Seven of these hold the two side plates of a drone's body 97 mm apart, inner face to inner face, and carry the horizontal plates between them; at 100 drones a year that makes 700. One M3 screw comes through each side plate into the end, and further M3 screws come from above or below, 36 mm each side of the middle, to hold a plate or a cover. In a hard landing the worst-placed one is pulled lengthwise with 415 N, and under the floor there is 7 mm of height for it.

With 700 a year and a plain job, I want a piece that is sawn and drilled and nothing more. Square 6061 bar of 6 mm fits the height, and its sawn length of 97 mm sets the distance between the plates.

Each end has an M3 thread 7.5 mm deep, two and a half diameters. The cross holes at 36 mm go right through and are threaded M3, so the same bar takes a screw from above or from below, and it may be fitted either way up. It can still be fitted a quarter turn out, so the cross holes are set upright before the end screws are tightened. The end drilling stops 2 mm short of the cross hole.

The weakest section is at that cross hole: (6 − 3) × 6 = 18 mm². The landing pull of 415 N gives 23 MPa there, about a tenth of the yield. The M3 screw in the end sees some 80 MPa. Tumbling takes off the saw's burrs, and anodising follows.

The part in FreeCAD (millimetres):

```python
"""Cross bar."""

import FreeCAD as App
import Part
from FreeCAD import Vector

PITCH = {2.5: 0.45, 3: 0.5, 4: 0.7, 5: 0.8, 8: 1.25}  # ISO metric coarse
SIDE_T = 1.5
FRAME_X = 50  # outer face of the side plates
PLATE_X = FRAME_X - SIDE_T
BAR_W, BAR_H, BAR_HOLE_X, BAR_THREAD = 6, 6, 36, 7.5


def hole(shape, point, direction, d, depth):
    return shape.cut(Part.makeCylinder(d / 2, depth, point, direction))


def tapped(shape, point, direction, m, depth):
    """Blind thread, with room for the tap under it."""
    shape = hole(shape, point, direction, m, depth)
    return hole(shape, point, direction, m - PITCH[m], depth + 3 * PITCH[m])


SIDES = (-1, 1)

bar = Part.makeBox(2 * PLATE_X, BAR_W, BAR_H, Vector(-PLATE_X, -BAR_W / 2, -BAR_H / 2))
for s in SIDES:
    bar = hole(bar, Vector(s * BAR_HOLE_X, 0, BAR_H / 2), Vector(0, 0, -1), 3, BAR_H)
for s in SIDES:
    bar = tapped(bar, Vector(s * PLATE_X, 0, 0), Vector(-s, 0, 0), 3, BAR_THREAD)

result = bar
Part.show(result)
```
